- A carriage's deck has a housing under it, two side cheeks that guide a vertical ram. This plate ties the cheeks together, once in front of the ram and once behind.
- Datum: the deck's underside and the ram's axis.
- Cheeks: inner faces 228 mm either side of the axis; they reach 685 mm down.
- The plates stand 280 mm in front of the axis and 355 mm behind it.
- Room: an arm on the ram's front rises to 535 mm below the deck.
- Load: in an emergency stop the ram pushes the cheeks sideways with 11 kN, 625 mm below the deck. The two plates must be able to take all of it between them.
- 40 a year.

The sideways push would rack the two cheeks like a parallelogram. A flat plate across them, welded to both and to the deck, resists that in its own plane.

It is 456 mm wide, to fill the space between the cheeks, and 490 mm high. That is as much of the cheeks' depth as the rising arm allows, with 45 mm to spare.

Rollers on the cheeks, which lean on the girders, take part of the push, but aren't counted here. With 5.5 kN on each plate, the moment at the deck is 5.5 x 0.625 = 3.4 kN m. The 12 mm plate's section modulus there is 12 x 456² / 6 = 416,000 mm³, so the stress is 8 MPa. At the 240 mm hole in its middle it is about 6 MPa, so the hole does no harm.

S235, laser-cut; one shape serves front and rear.

The model, in FreeCAD:

```python
"""Housing cross plate. x runs from cheek to cheek, y up; the origin is the plate's middle, 245 mm below the deck's underside."""

import FreeCAD as App
import Part
from FreeCAD import Vector

RAIL_SEAT_THICK = 9.5  # the bar under the bed
RAM_X = 300
RUNNER_H = 60
SHIM_T = 2
RUNNER_PAD_THICK = 6.5
RAIL_X = RAM_X / 2 + RAIL_SEAT_THICK
CHEEK_X = RAIL_X + RUNNER_H + SHIM_T + RUNNER_PAD_THICK
CROSS_T = 12
CROSS_H = 490
CROSS_HOLE = 240


def make_housing_cross_plate():
    plate = Part.makeBox(2 * CHEEK_X, CROSS_H, CROSS_T, Vector(-CHEEK_X, -CROSS_H / 2, -CROSS_T / 2))
    hole = Part.makeCylinder(CROSS_HOLE / 2, CROSS_T + 2, Vector(0, 0, -CROSS_T / 2 - 1))
    return plate.cut(hole)


result = make_housing_cross_plate()
Part.show(result)
```
